A sealed battery pod is charged through two contacts in its wall.

- The wall is 4 mm thick and is plastic moulded round the contact. Datum: the wall's outer face, which is the floor of a pocket 9.7 mm deep.
- The charger's socket takes a round contact of 2.5 mm and needs at least 6 mm of it. Nothing may stand out of the pocket.
- Inside the pod, a crimped socket 5 mm deep pushes onto the same diameter. There are 30 mm of free room.
- Current: 1.5 A.
- Plugging and unplugging load it with up to 30 N either way; it must not loosen.
- Pool water may reach the pocket, at up to 0.15 bar, and must not creep along the contact into the pod.
- 80,000 a year.

At 80,000 a year a plain round contact is best cold headed from wire, which wastes almost nothing. Brass C260 heads well and conducts far more than 1.5 A at this section. Nickel under gold protects it in the wet pocket.

The pin is 2.5 mm thick at both ends, as both sockets ask. Its collar, 4 mm across and 1 mm thick, lies wholly inside the wall, 1.5 mm from either face. There it holds the pin both ways. On its bevelled side 4.7 mm² remain flat, so 30 N presses on the plastic with about 6 MPa. The collar also makes the path along the metal longer and gives it corners, which slows creeping water.

It does not stop the water, though: the plastic shrinks onto the plated metal but does not bond to it. So a bead of epoxy is laid round the tail on the wall's inner face, where it sticks to both and shuts the way into the pod. It cures before the crimped socket goes on. It is 2 mm high, as the socket stays 2.5 mm clear of the wall. Even if all 30 N of the plugging reached it, it would shear along the tail at only 2 MPa, which epoxy bears.

The nose stands 7.5 mm into the pocket, enough for the charger and 2.2 mm short of the mouth. The tail leaves 7.5 mm inside for the bead and the crimped socket. Both ends are bevelled to lead the sockets on.

The model, in OpenSCAD:

```openscad
// Charging pin. z = 0 is the collar's face toward the inside of the pod; the wall's outer face lies at z = -2.5.

$fn = 96;

PIN_D = 2.5;
PIN_COLLAR_D = 4;
PIN_COLLAR_T = 1;
PIN_TAIL = 9;  // 1.5 in the wall, 2 in a bead of epoxy that seals it, 0.5 free and 5 in the crimped socket
PIN_NOSE = 9;

// Half section of a headed contact: the tail points to +z, the nose to -z. The collar lies inside the wall that is moulded round it, and holds it both ways.
function pin_profile(nose) =
    let (r = PIN_D / 2, big = PIN_COLLAR_D / 2, t = PIN_COLLAR_T)
    [
        [0, -t - nose],
        [r - 0.4, -t - nose],
        [r, 0.5 - t - nose],
        [r, -t],
        [big - 0.25, -t],
        [big, 0.25 - t],
        [big, 0],
        [r, 0],
        [r, PIN_TAIL - 0.5],
        [r - 0.3, PIN_TAIL],
        [0, PIN_TAIL]
    ];

module charging_pin() {
    rotate_extrude()
        polygon(pin_profile(PIN_NOSE));
}

charging_pin();
```
